- Lets a robot arm pick up, carry and set down a paper cup of coffee, with no power or moving parts at the tool.
- Cup: 73 mm across just under its 77 mm rim, 52 at the bottom, 97 high, 0.3 kg full. It may stand up to 5 mm to one side when fetched.
- The arm can approach level, lift by 30 mm, and do the reverse.
- Tool face, upright when serving: recess 20 H7, 6 deep; four M5 on a 31.5 circle at 45°; a 5 mm pin standing 4 proud at the top of that circle.
- The cup's axis stands no more than 100 from the tool face.
- Hot drips, wiping, knocks in transport. 300 a year.

The cup's taper can do the gripping. The open fork has a mouth 68 wide, which passes the cup from 23 mm below the rim downwards. Lifted, the fork meets the cup at 71.5 mm diameter on a seat with the same taper, and the cup can no longer slide out through the mouth. The tips flare by 20° to gather a cup that stands aside.

Printing in PA12 powder gives the tapered seat, blade and flange in one piece, without a mould for 300 a year. As printed, the surface is porous and takes up coffee, so the holder is vapour-smoothed, which seals it for wiping.

A 19.8 spigot centres the 52 mm disc, and a 5.2 hole clears the pin. Printing holds only about ±0.3, which could bring the spigot to 20.1 and the hole to 4.9, so after printing the spigot is dressed to 19.8 at most and the hole drilled out to 5.2. Both are done before the smoothing, so that the cut faces are sealed too; the play of 0.2 at each leaves room for the little that smoothing moves them. The cup stands 85 out, which leaves 40 between its rim and the disc. The blade is 5 thick. Toward the disc it grows into a rib 10.8 thick, as much as the four countersinks leave between them. The load there is small: 0.3 × 9.81 × 79 / 505 = 0.5 MPa, and about 2.9 × 25 / 68 = 1.1 MPa in the fork's two arms, so knocks rather than coffee set the thickness.

The model, in FreeCAD:

```python
"""Cup holder."""
# Printed in PA12 powder. Then the spigot is dressed to 19.8 at most and the pin's hole drilled to 5.2; last, the whole is vapour-smoothed.

import math
import FreeCAD as App
import Part
from FreeCAD import Vector


def polar(radius, angle, centre=(0, 0)):
    return centre[0] + radius * math.cos(math.radians(angle)), centre[1] + radius * math.sin(math.radians(angle))


LEAD = 0.5  # lead-in chamfer
CUP_AT = 85
CUP_MOUTH = 73
CUP_BOTTOM = 52
CUP_HEIGHT = 97
FLANGE_CIRCLE = 31.5
FLANGE_RECESS = (20, 6)
AHEAD = Vector(1, 0, 0)


def ring(circle, count, start=0, centre=(0, 0)):
    return [polar(circle / 2, start + 360 * k / count, centre) for k in range(count)]


def outline(circles, z):
    pairs = zip(circles, circles[1:] + circles[:1])
    normals = [math.degrees(math.atan2(b[1] - a[1], b[0] - a[0]) - math.acos((a[2] - b[2]) / math.dist(a[:2], b[:2]))) for a, b in pairs]
    edges = []
    for k, (x, y, r) in enumerate(circles):
        enter, leave, after = normals[k - 1], normals[k], circles[(k + 1) % len(circles)]
        sweep_angle = (leave - enter) % 360 if r > 0 else -((enter - leave) % 360)
        start, middle, end = (Vector(*polar(r, enter + sweep_angle * part, (x, y)), z) for part in (0, 0.5, 1))
        edges.append(Part.Arc(start, middle, end).toShape())
        edges.append(Part.LineSegment(end, Vector(*polar(after[2], leave, after), z)).toShape())
    return Part.Face(Part.Wire(edges))


def prism(circles, low, high):
    return outline(circles, low).extrude(Vector(0, 0, high - low))


def rectangle(x, width, height):
    """A wire across the x axis."""
    y, z = width / 2, height / 2
    return Part.makePolygon([Vector(x, -y, -z), Vector(x, y, -z), Vector(x, y, z), Vector(x, -y, z), Vector(x, -y, -z)])


TOOL_SCREWS, TOOL_DOWEL = ring(FLANGE_CIRCLE, 4, 45), [(0, FLANGE_CIRCLE / 2)]
HOLDER_D, HOLDER_T, BLADE_T, BLADE_NECK, FORK_R, FORK_MOUTH, CUP_ABOVE = 52, 6, 5, 26, 42, 68, 7
RIB_T, RIB_END = 10.8, 48
FLARE_FROM, FLARE_L, FLARE, TINE_R = 12, 11, 20, 1  # the tips lead in a cup that stands up to 6 aside


def cup_d(z):
    return CUP_MOUTH - (CUP_MOUTH - CUP_BOTTOM) * (CUP_ABOVE - z) / CUP_HEIGHT


waist = BLADE_NECK / 2 + 30

spigot = Part.makeCylinder((FLANGE_RECESS[0] - 0.2) / 2, 4, Vector(-4, 0, 0), AHEAD)
spigot = spigot.makeChamfer(LEAD, [e for e in spigot.Edges if e.CenterOfMass.x < -3.99])
disc = Part.makeCylinder(HOLDER_D / 2, HOLDER_T, Vector(0, 0, 0), AHEAD)
disc = disc.makeFillet(1, [e for e in disc.Edges if e.CenterOfMass.x > HOLDER_T - 0.01])
holder = disc.fuse(spigot).removeSplitter()

blade = prism([(CUP_AT, 0, FORK_R), (25, waist, -30), (3, 17, 2), (3, -17, 2), (25, -waist, -30)], -BLADE_T / 2, BLADE_T / 2)
holder = holder.fuse(blade).removeSplitter()

root = rectangle(HOLDER_T, BLADE_NECK, RIB_T)
run_out = rectangle(RIB_END, BLADE_NECK - 2, BLADE_T - 0.4)
holder = holder.fuse(Part.makeLoft([root, run_out], True, False)).removeSplitter()

holder = holder.cut(Part.makeBox(100, 200, 100, Vector(CUP_AT + FLARE_FROM, -100, -50)))
for side in (1, -1):  # the mouth clears the cup up to 70 over its foot
    heel = (CUP_AT + FLARE_FROM, side * (FORK_MOUTH / 2 + TINE_R))
    tine = [heel, polar(FLARE_L, side * FLARE, heel), polar(FORK_R - TINE_R - 0.1, side * 82, (CUP_AT, 0))]
    holder = holder.fuse(prism([(x, y, TINE_R) for x, y in tine[::side]], -BLADE_T / 2, BLADE_T / 2)).removeSplitter()

holder = holder.cut(Part.makeCone(cup_d(-BLADE_T) / 2, cup_d(BLADE_T) / 2, 2 * BLADE_T, Vector(CUP_AT, 0, -BLADE_T)))
holder = holder.cut(Part.makeBox(FLARE_FROM, FORK_MOUTH, 2 * BLADE_T, Vector(CUP_AT, -FORK_MOUTH / 2, -BLADE_T)))

# tool screws, countersunk
for y, z in TOOL_SCREWS:
    holder = holder.cut(Part.makeCylinder(5.6 / 2, HOLDER_T + 1.2, Vector(-0.6, y, z), AHEAD))
    holder = holder.cut(Part.makeCone(5.6 / 2, 5.6, 5.6 / 2, Vector(HOLDER_T - 5.6 / 2, y, z), AHEAD))
# tool dowel
for y, z in TOOL_DOWEL:
    holder = holder.cut(Part.makeCylinder(5.2 / 2, HOLDER_T + 1.2, Vector(-0.6, y, z), AHEAD))

result = holder.removeSplitter()
Part.show(result)
```
